Ice and chilled samples stand in a stainless steel bucket on a robot, and this piece insulates the bucket's flat back. From the bucket's underside, the floor insulation ends at 15.8 mm and a rubber edge trim begins at 101.5 mm. The back's inner face is 109.2 mm ahead of the bucket's centre. The curved wall's insulation has an inner radius of 234.2 mm about that centre, and its inner corners end 209.5 mm to each side. A food box comes to 87.5 mm ahead of the centre and is lifted in and out daily. Melt water will wet the piece. Keep the heat through it below 5 W with ice inside and 25 °C outside. 40 a year.

Water must not soak in, so I use closed-cell foam, cut from sheet and bonded to the steel.

The height is 101.5 - 15.8 = 85.7 mm, from the floor insulation to the trim. The width is 2 x 209.5 = 419 mm, so its ends meet the inner corners of the wall's insulation. A small wedge stays open behind each end and is sealed when the piece is bonded.

The free choice is thickness. With a conductivity of about 0.04 W/m K, 10 mm of foam passes 0.04 x 0.036 m² x 25 / 0.01 = 3.6 W, under the limit. The foam's face is then 99.2 mm from the centre, which leaves nearly 12 mm to the food box, so the box doesn't scrape it on the way in. It is a plain rectangle, and a knife cut is enough.

The model, in CadQuery:

```python
"""Bucket back lining. Its x runs across the robot, and its y is the height above the floor insulation, 15.8 over the bucket's underside; z = 0 is the face toward the food box."""

import math
import cadquery as cq

BASE_TOP = 305
TUBE = 30
BUCKET_R = 245
BUCKET_TOP = 455
BUCKET_T = 0.8
BUCKET_BACK = 110
LINING_T, LINING_FLOOR = 10, 15  # closed-cell foam, bonded and sealed at its joints, keeps the cold off the steel
PAN_Z = BASE_TOP + TUBE
PAN_T = 1.5
BUCKET_FOOT = (20, 16.8, 10)
BUCKET_Z = PAN_Z + PAN_T + BUCKET_FOOT[2]
TRIM_H = 7


def sin(a):
    return math.sin(math.radians(a))


BUCKET_H, BUCKET_IN = BUCKET_TOP - BUCKET_Z, BUCKET_R - BUCKET_T
LINING_Z, LINING_TOP, LINING_A = BUCKET_T + LINING_FLOOR, BUCKET_H - TRIM_H, math.degrees(math.acos((BUCKET_BACK - BUCKET_T) / BUCKET_IN))

result = cq.Workplane("XY").box(2 * (BUCKET_IN - LINING_T) * sin(LINING_A), LINING_TOP - LINING_Z, LINING_T, centered=(True, False, False))
```
